A steering rack moves in a straight line, while the arm that it drives swings on an arc. This link joins the two, between upright pivots 41 mm apart. Datum: the arm's pivot, with the link pointing at the rack's.

At 0 the arm ends in an eye, Ø15 and 10.2 thick, turning on two steel sleeves, together 12.44 long with Ø13 flanges. An M6 × 30 bolt and a 6 mm lock nut clamp them. At 41 the rack offers a fork, 23 high, with a nose radius of 9.75 round the pivot. Inside it are Ø8 sleeves with thrust faces 10.44 apart, for a stock 8 × 10 × 10 bush. The link swings through 53° against the rack and 94° against the arm.

It pushes and pulls with up to 290 N, when the drive stalls. Dusty floors, greased pivots, 20 a year.

One neighbour brings an eye and the other a fork, so the link is a fork at the arm and a tongue at the rack. I mill it from 6061-T6 flat bar, 19 mm wide, in two set-ups.

The fork is 23 mm high with a 12.5 mm gap. Its 5.25 mm cheeks close onto the sleeves when the bolt is tightened, and the 30 mm bolt just passes the nut. The tongue is 10.2 mm thick, which leaves 0.24 mm of float, and its eye is bored for the 10 mm bush.

Full height ends 28 mm from the arm's pivot. That is 13 mm short of the rack's pivot, so the rack's nose turns past with 3.25 mm to spare.

Between fork and tongue stands a web 4 mm thick. Half the load on each cheek, 3.8 mm outside the tongue, bends it with 0.55 N m, or 11 MPa.

The model, in CadQuery:

```python
"""Short link. The fork's pin is the origin; the tongue lies along X."""

import math

import cadquery as cq

LINK_SPAN = 41
LEAD = 0.4  # lead-in chamfer
FORK_LEAD_L, FORK_LEAD_R = 8, 5.5  # a fork's lead-in runs round its nose, so far back from the pin, and out on this radius
END_FLOAT = 0.3  # of a tongue, with the flanges beside it, in its fork
CLEVIS_H, CLEVIS_GAP = 23, 12.5
PIVOT_HOLE, PIVOT_LEAD = 6.1, 0.3
SLEEVE_FLANGE_T = 1
LINK_BUSH_OD = 10
LINK_W, LINK_FORK_L, LINK_THROAT, LINK_TAIL = 19, 28, 24, 8
TONGUE_T = CLEVIS_GAP - 2 * SLEEVE_FLANGE_T - END_FLOAT


def pivot_holes(body, *xs):
    """Through both cheeks of a fork, from below."""
    return (
        body.faces("<Z")
        .workplane(origin=(0, 0, 0))
        .pushPoints([(x, 0) for x in xs])
        .cskHole(PIVOT_HOLE, PIVOT_HOLE + 2 * PIVOT_LEAD, 90)
    )


def fork_lead_in(width, gap, lead=LEAD):
    """What the lead-in takes off the inner edges of both cheeks. The pin is the origin, and the fork opens toward -X."""
    half, z, out = width / 2, gap / 2, FORK_LEAD_R - lead
    end_x, end_y = FORK_LEAD_L + out, half + out
    mid_x, mid_y = FORK_LEAD_L + out * math.sqrt(0.5), end_y - out * math.sqrt(0.5)
    path = (
        cq.Workplane("XY")
        .moveTo(end_x, end_y)
        .threePointArc((mid_x, mid_y), (FORK_LEAD_L, half))
        .lineTo(0, half)
        .threePointArc((-half, 0), (0, -half))
        .lineTo(FORK_LEAD_L, -half)
        .threePointArc((mid_x, -mid_y), (end_x, -end_y))
    )
    return (
        cq.Workplane("XZ", origin=(end_x, end_y, z))
        .polyline([(2 * lead, -lead), (-lead, -lead), (-lead, 2 * lead)])
        .close()
        .sweep(path)
        .mirror("XY", union=True)
    )


def bush_seat(body, at, d, height, lead=LEAD):
    """Right through, with a lead-in on both faces."""
    return (
        body.copyWorkplane(cq.Workplane("XY", origin=(*at, height / 2)))
        .hole(d)
        .edges("%CIRCLE")
        .edges(">X")
        .chamfer(lead)
    )


lead_in = fork_lead_in(LINK_W, CLEVIS_GAP)
fork = (
    cq.Workplane("XY")
    .circle(LINK_W / 2)
    .extrude(CLEVIS_H / 2, both=True)
    .union(cq.Workplane("XY").box(LINK_FORK_L, LINK_W, CLEVIS_H, centered=(False, True, True)))
)
tongue = (
    cq.Workplane("XY")
    .box(LINK_SPAN + LINK_TAIL, LINK_W, TONGUE_T, centered=(False, True, True))
    .faces(">X")
    .edges("|Y")
    .chamfer(LEAD)
)
link = (
    fork.union(tongue)
    .cut(cq.Workplane("XY").box(2 * LINK_THROAT, 2 * LINK_W, CLEVIS_GAP))
    .cut(lead_in)
)
link = pivot_holes(link, 0)
link = bush_seat(link, (LINK_SPAN, 0), LINK_BUSH_OD, TONGUE_T)

result = link
```
